- Job: body panel above the left rear wheel of an outdoor robot; keeps spray and gravel out of the electronics bay.
- Datum: underside of the deck plate, robot's middle line, midway between the axles; x left, y rearward, z up.
- Deck: M4 screws from below at x = 143, y = 160, 214 and 270.
- Side panel ahead, 3 mm thick, ending 1.1 mm short of the line (192, 140, 108), (206, 140, 57), (177, 140, 11).
- Tail behind, 3 mm thick, edge through (175.5, 275.5, 110), (184.5, 339.5, 45), (183.5, 338.5, 17). Its floor lies at z = 0, behind the deck's end at y = 322; outward of x = 134 it starts only at y = 335.5, to leave room for the fender's flange. The lamp lens glued in its top has a 3 mm ledge for the roof's strip; a foam pad 13 × 5 × 8 seals the ledge's end, at y = 275, to the fender.
- Roof: a foam strip 6 mm wide presses down at z = 108, between x = 180 and 186 at y = 140.
- Seals in stock: foam strips 6 × 5, 8 × 5 and 3 × 1.5, foam sheet 3 mm.
- The tyre rises to z = −9.5.
- Both neighbours must slide off outward by themselves.
- Quantity: 100 a year.

Water must not get through the seams, yet the neighbours have to come off alone. So the fender reaches behind both of them with a lap 2.5 mm thick and 13 mm deep. The lap stands 3.75 mm behind the neighbour's wall, which squeezes the 5 mm foam strip by a quarter. At the tail the lap runs on along the floor, 2.1 mm above it, over the 3 mm foam.

Those laps are undercuts on two sides. A mould would need slides, and 100 a year doesn't pay for them, so the fender is printed in PA12 powder and painted.

The skin is 3 mm thick and faceted to meet both edges. A 13 mm ledge along the top takes the roof's strip. A flange under the deck has three 5 mm holes for the M4 screws, and its underside is at z = −3, which leaves 6.5 mm above the tyre. A small web shuts the rear corner between the laps.

CAD program (CadQuery, mm):

```python
"""Left rear fender. Here z is from the ground; the deck's underside, the brief's z = 0, is at DECK_Z."""

import math
import cadquery as cq

DECK_Z = 305
DECK_REAR = 322
WALL, SEAM, TOP_Z, CREASE_R = 3, 0.3, 446, 5
RIB_DRAFT = 0.6
SIDE_ROWS = [[(192, -140, 413), (206, -140, 362), (177, -140, 316)], [(175, -58, 430.5), (194, -58, 370), (170, -58, 310)]]
REAR_FENDER_ROWS = [[(192, 140, 413), (200, 140, 384), (206, 140, 362), (177, 140, 316)], [(191, 190, 413), (201, 190, 366), (205, 190, 331), (180, 190, 311)],
                    [(189, 265, 413), (203, 322, 352), (203, 316, 324), (180, 312, 309)], [(177, 274, 415), (186, 338, 350), (185, 336.5, 322), (172, 333, 309)]]
FLANGE_IN, FLANGE_OUT, LEDGE, SHELL_SCREW_X = 135, 156, 13, 143
LEDGE_CROWN = 1  # between its stations the side panel's ledge follows the twist of the top cover
FLANK_SCREWS, SHELL_HOLE = (-270, -160, 0, 160, 270), 5
POST_YS = (-232, -100, 100, 214)
LAP_GAP, LAP_T, LAP_ROOT, LAP_REACH = 3.75, 2.5, 3.5, 13  # a fender reaches behind its neighbours, with a foam strip between
FLOOR_LAP_X, FLOOR_LAP_REACH, FLOOR_LAP_GAP, CORNER_LAP = 126, 10, 2.1, (161, 181, 325)
CORNER_PAD, CORNER_PAD_AT = (13, 5, 8), (167.5, 274, -2.8)  # foam where a fender's ledge meets the lens; z is from the ledge
PANEL_GAP = 1.1  # between side panel and fender, filled by a foam strip
TAIL_ROWS = [[(175.5, 275.5, 415), (135, 303, 426.5), (92, 331, 430.7), (0, 336, 428.7)], [(184.5, 339.5, 350), (135, 368, 352), (85, 383, 354), (0, 388, 354)],
             [(183.5, 338.5, 322), (138, 365, 322), (85, 383, 322), (0, 388, 322)], [(166, 330, 278), (132, 356, 278), (80, 379, 278), (0, 383, 278)],
             [(112, 346, 244), (96, 360, 244), (70, 372, 244), (0, 375, 244)], [(82, 354, 226), (75, 365, 226), (62, 372, 226), (0, 374, 226)],
             [(80, 355, 157), (73, 365, 157), (60, 372, 156), (0, 374, 156)]]
LENS_T = 3
Z = cq.Vector(0, 0, 1)
BOTH = (-1, 1)
INNER_SHARES = (0.2, 0.4, 0.6, 0.8)  # where a rounded corner is held between its edges


def tan(degrees):
    return math.tan(math.radians(degrees))


def mirrored(half):
    """An outline from its half on +x."""
    return [*half, *[(-p[0], *p[1:]) for p in half[::-1] if p[0]]]


def block(x0, x1, y0, y1, z0, z1):
    return cq.Workplane("XY").box(x1 - x0, y1 - y0, z1 - z0, centered=False).translate((x0, y0, z0))


def sunk(net, depth):
    """The net of a faceted skin, moved inward by depth; its edges stay square to the seams."""
    rows, columns, out = len(net), len(net[0]), []
    for i in range(rows):
        out.append([])
        for j in range(columns):
            normals = [((net[i + a][j] - net[i][j]) * a).cross((net[i][j + b] - net[i][j]) * b).normalized()
                       for a in BOTH for b in BOTH if 0 <= i + a < rows and 0 <= j + b < columns]
            move = sum(normals, cq.Vector()).normalized()
            for _ in range(30):
                move = move + sum((n * (1 - n.dot(move)) for n in normals), cq.Vector()) * (1 / len(normals))
            out[-1].append(net[i][j] - move * depth)
    return out


def spans(lines, radius):
    """Across a net: the flat stretches and the rounded creases in turn, as (cell, share of the cell)."""
    shares = [min(radius * len(lines) / sum((line[k + 1] - line[k]).Length for line in lines), 0.35) for k in range(len(lines[0]) - 1)]
    last, out = len(shares) - 1, []
    for k, share in enumerate(shares):
        start, end = (k, share if k else 0), (k, 1 - share if k < last else 1)
        out += [[start, end]] + ([[end, (k, 1), (k + 1, shares[k + 1])]] if k < last else [])
    return out


def on_net(net, u, v):
    (i, s), (j, t) = u, v
    return (net[i][j] * (1 - t) + net[i][j + 1] * t) * (1 - s) + (net[i + 1][j] * (1 - t) + net[i + 1][j + 1] * t) * s


def on_bend(a, b, c, t):
    """The point at share t of the Bezier curve with three control points."""
    return a * (1 - t) ** 2 + b * (2 * t * (1 - t)) + c * t ** 2


def patch(points):
    """The face with these Bezier control points, two or three each way."""
    rows = points if len(points) == 2 else [list(column) for column in zip(*points)]
    if len(rows) == 2:
        return cq.Face.makeRuledSurface(*[cq.Edge.makeBezier(row) for row in rows])
    sides = [rows[0], [row[-1] for row in rows], rows[-1][::-1], [row[0] for row in rows[::-1]]]
    rim = cq.Wire.assembleEdges([cq.Edge.makeBezier(side) for side in sides])
    inside = [on_bend(*[on_bend(*row, t) for row in rows], s) for s in INNER_SHARES for t in INNER_SHARES]
    return cq.Face.makeNSidedSurface(rim.Edges(), inside)


def blended(outer, inner, radius):
    """The solid between two nets of points: facets, with their creases rounded over about radius."""
    down, over = spans(list(zip(*outer)), radius), spans(outer, radius)
    patches = [[[on_net(net, u, v) for v in b] for u in a] for net in (outer, inner) for a in down for b in over]
    patches += [[[on_net(net, u, v) for v in b] for net in (outer, inner)] for u in (down[0][0], down[-1][-1]) for b in over]
    patches += [[[on_net(net, u, v) for u in a] for net in (outer, inner)] for v in (over[0][0], over[-1][-1]) for a in down]
    return cq.Solid.makeSolid(cq.Shell.makeShell([patch(p) for p in patches]))


def net_of(rows):
    return [[cq.Vector(*p) for p in row] for row in rows]


CROWN_ROW = [((a[0] + b[0]) / 2, (a[1] + b[1]) / 2, (a[2] + b[2]) / 2 + rise) for a, b, rise in zip(*SIDE_ROWS, (LEDGE_CROWN, 0, 0))]
PANEL_ROWS = [[(x, -y, z) for x, y, z in row] for row in (SIDE_ROWS[0], CROWN_ROW)]  # the side panel's rear end
PANEL_HALF = -SIDE_ROWS[0][0][1] - PANEL_GAP


def flank_net(rows):
    low = DECK_Z - WALL + 0.06
    return net_of([[(row[0][0] - LEDGE, row[0][1], row[0][2]), *row, (FLANGE_OUT, row[-1][1], low), (FLANGE_IN, row[-1][1], low)][::-1] for row in rows])


def flank(rows):
    """A length of the body's side: a flange under the deck, the facets, and a ledge under the top cover; flange and ledge taper."""
    outer = flank_net(rows)
    inner = sunk(outer, WALL)
    for net, way in ((outer, 1), (inner, -1)):
        for row in net:
            row[0] = row[0] + Z * (way * (FLANGE_OUT - FLANGE_IN) * tan(RIB_DRAFT))
            row[-1] = row[-1] - Z * (way * LEDGE * tan(RIB_DRAFT))
    return blended(outer, inner, CREASE_R)


def seam_sides(outer):
    """Where the fender meets the side panel, or (outer) the tail: for both, the points along the seam and the next ones in from it."""
    own = [row[:1] + row[-2:] for row in REAR_FENDER_ROWS[:1]] + [row[:3] for row in REAR_FENDER_ROWS[1:]]
    if outer:
        return net_of([own[-1][::-1], own[-2][::-1]]), net_of([[row[k] for row in TAIL_ROWS[2::-1]] for k in (0, 1)])
    return [row[1:] for row in flank_net(own[:2])], [row[1:] for row in flank_net(PANEL_ROWS)]


def under(side, depth, reach):
    """Points so deep under one side of a seam, and so far in from it."""
    edge, inner = sunk(side, depth if side[1][0].y > side[0][0].y else -depth)
    return [p + (q - p).normalized() * reach for p, q in zip(edge, inner)]


def lap(outer):
    own, other = seam_sides(outer)
    face, back = WALL + LAP_GAP, WALL + LAP_GAP + LAP_T
    return blended(*[[under(own, a, LAP_ROOT + 5), under(own, b, LAP_ROOT), under(other, c, LAP_ROOT), under(other, c, LAP_REACH)]
                     for a, b, c in ((WALL / 2, WALL / 2, face), (WALL + 1, back, back))], CREASE_R)


def behind(depth):
    """All that lies behind the skin of the tail, from depth under its face."""
    net = sunk(net_of([mirrored(row) for row in TAIL_ROWS]), depth)
    return blended(net, [[cq.Vector(p.x, 250, p.z) for p in row] for row in net], CREASE_R)


def floor_lap():
    flange, (inner, outer, top), face = REAR_FENDER_ROWS[-1][-1][1], CORNER_LAP, DECK_Z + FLOOR_LAP_GAP
    return (
        block(FLOOR_LAP_X, inner + 3, DECK_REAR + 0.5, flange + FLOOR_LAP_REACH, face, face + LAP_T)
        .union(block(FLANGE_IN - 0.3, inner, DECK_REAR + 0.5, flange + 0.3, DECK_Z - 0.5, face))
        .union(block(inner, outer, flange - 2.3, flange + 1.5 * FLOOR_LAP_REACH, face, top))
        .intersect(cq.Workplane(obj=behind(WALL + LAP_GAP)))
    )


def corner_pad_seat(fender):
    """A wall behind the pad, and room for it."""
    (x, y, rise), (half, deep, high) = CORNER_PAD_AT, (size / 2 for size in CORNER_PAD)
    z, back = TAIL_ROWS[0][0][2] + rise, y - deep
    return (
        fender.union(block(x - half, x + half + 5, back - LAP_T, back, z - high - 1, z + 1))
        .cut(block(0, x + half - 0.5, back, y + deep, z - high + 0.7, TOP_Z))
    )


def relieve_laps(fender):
    """Room for the side panel's flange, and for the ledge of the lens."""
    x, y, z = TAIL_ROWS[0][0]
    return (
        fender.cut(block(0, FLANGE_OUT + 2, -PANEL_HALF - SEAM, PANEL_HALF + SEAM, 0, DECK_Z + 1.5))
        .cut(block(0, x - 5, y - 1, 2 * y, z - LENS_T - 0.5, TOP_Z))
    )


def rear_fender():
    fender = (
        cq.Workplane(obj=flank(REAR_FENDER_ROWS))
        .union(cq.Workplane(obj=lap(False)))
        .union(cq.Workplane(obj=lap(True)))
    )
    fender = relieve_laps(fender)
    (knee_x, _, knee_z), (x, y, z) = REAR_FENDER_ROWS[-1][-2:]  # a web shuts the corner between the two laps
    web = (
        cq.Workplane("XZ", origin=(0, y - 1.5, 0))
        .polyline([(x, z + 2), (knee_x, knee_z - 1.3), (knee_x, knee_z + 2), (x, knee_z + 2)])
        .close()
        .extrude(LAP_T)
    )
    fender = corner_pad_seat(fender.union(web).union(floor_lap()))
    screws = [(SHELL_SCREW_X, y) for y in FLANK_SCREWS + POST_YS if -SIDE_ROWS[0][0][1] < y < 400]
    holes = (
        cq.Workplane("XY", origin=(0, 0, DECK_Z + 0.5))
        .pushPoints(screws)
        .circle(SHELL_HOLE / 2)
        .extrude(-(WALL + 1))
    )
    return fender.cut(holes)


result = rear_fender()
```
